- Job: the lower half of a desktop robot's upper arm. It grips the shoulder from both sides and carries the rest of the arm.
- Take the shoulder axis as datum: y along it, z along the arm.
- Drive side: a 40.6 mm round servo horn with its face at y = -37.2. It takes two 2.9 mm tapping screws at z = ±11.2. Its centre screw has a 5.6 mm head and must stay reachable.
- Idle side: a 24 mm disc with its face at y = 37.2, held by two M2 screws on a 16.8 mm circle. A fixed 6 mm sleeve passes through on the axis; the disc turns on it and so locates the arm.
- Upper half: a flat face at z = 73, with M2 screws at y = ±8.4.
- The servo and its bracket sweep a radius of 62 mm up to 18 mm either side of the middle, and 54 mm out to y = ±33.
- Only the drive side passes torque: 2.2 N·m at the axis, 1.7 at the upper face.
- 2,000 a year.

All the torque comes up one leg and then twists the strip until it reaches the M2 screws, so twist sets the thickness. A strip 25 mm wide and 1.9 mm thick sees 3 × 1,700 / (25 × 1.9²) = 57 MPa, about half of what 5052-H32 bears in shear.

The shape is a laser-cut strip with four 45° bends, then anodised. The sloping shoulders take 14 mm off each corner. They shorten the twisted length from 31 mm to the equivalent of about 27, and still clear the swinging servo bracket.

Both legs end in eyes of 16 mm radius, which leave metal outside the horn's screws. The two horn holes that are used are slots, 4.6 mm long towards the axis. The idle pivot can then centre the fork before those screws are tightened, while the slots' 3.2 mm width still takes the torque. An 8 mm hole in each leg clears the horn's centre screw and the sleeve.

CAD program (build123d, mm):

```python
"""Lower C bracket, drawn upside down: the face for the upper half lies on z = 0 and the shoulder axis at z = 73. The drive side is at -y, as in the brief."""

import math
from build123d import *

M2_CLOSE = 2.2
M2_CLEAR = 2.4
M3_CLOSE = 3.2
ARM_SHEET = 1.9
STRIP_W = 25
PATTERN_BORE, PATTERN_R = 8, 8.4
UPPER_ARM = 146.05
LOWER_C_HALF = 39.1
LOWER_C_SLANT = 14
LOWER_C_EYE_R = 16
BIG_HORN_SCREW_R = 11.2
HORN_SLOT_L = 4.6


def bent_section(plane, outside, inside, t):
    """A strip's section from the corners of its outer and its inner face; the inside radius is one thickness."""
    with BuildSketch() as section:
        Polygon(*outside, *inside[::-1], align=None)
        for corners, radius in ((inside, t), (outside, 2 * t)):
            fillet([section.vertices().sort_by_distance((*c, 0))[0] for c in corners[1:-1]], radius)
    face = section.face()
    return plane * (face if face.normal_at().Z > 0 else -face)


def c_section(half, slant, height, t):
    """A C with its web on z = 0 and its legs upright, with or without slanted shoulders."""
    skew = t * math.tan(math.radians(22.5))
    outer = [(half - slant, 0), (half, slant), (half, height)] if slant else [(half, 0), (half, height)]
    inner = [(half - slant - skew, t), (half - t, slant + skew), (half - t, height)] if slant else [(half - t, t), (half - t, height)]
    return bent_section(Plane.YZ, *[[(-y, z) for y, z in side[::-1]] + side for side in (outer, inner)], t)


def leg_outline(length, eye_r):
    """The strip from the side: straight up to the axis, then round."""
    with BuildSketch(Plane.XZ) as side:
        Rectangle(STRIP_W, length, align=(Align.CENTER, Align.MIN))
        with Locations((0, length)):
            Circle(eye_r)
        if eye_r > STRIP_W / 2:
            fillet(side.vertices().filter_by_position(Axis.Y, 1, length - 1), 8)
    return side.sketch


def leg_holes(y, length, radius=PATTERN_R, d=M2_CLEAR, bore=PATTERN_BORE, slot=0):
    with BuildSketch(Plane.XZ.offset(-y)) as holes:
        with Locations((0, length)):
            Circle(bore / 2)
            with PolarLocations(radius, 4):
                Circle(d / 2)
            if slot:
                with PolarLocations(radius, 2, 90):
                    SlotOverall(slot, d)
    return holes.sketch


half = LOWER_C_HALF
slant = LOWER_C_SLANT
eye_r = LOWER_C_EYE_R
horn_screw_r = BIG_HORN_SCREW_R
horn_screw_hole = M3_CLOSE
slot = HORN_SLOT_L

length = UPPER_ARM / 2
with BuildPart() as bracket:
    extrude(c_section(half, slant, length + eye_r + 1, ARM_SHEET), eye_r + 1, both=True)
    extrude(leg_outline(length, eye_r), half + 1, both=True, mode=Mode.INTERSECT)
    extrude(leg_holes(-half, length, horn_screw_r, horn_screw_hole, slot=slot), 2 * ARM_SHEET, both=True, mode=Mode.SUBTRACT)
    extrude(leg_holes(half, length), 2 * ARM_SHEET, both=True, mode=Mode.SUBTRACT)
    with BuildSketch():
        Circle(PATTERN_BORE / 2)
        with PolarLocations(PATTERN_R, 4):
            Circle(M2_CLOSE / 2)
    extrude(amount=ARM_SHEET, mode=Mode.SUBTRACT)

result = bracket.part
```
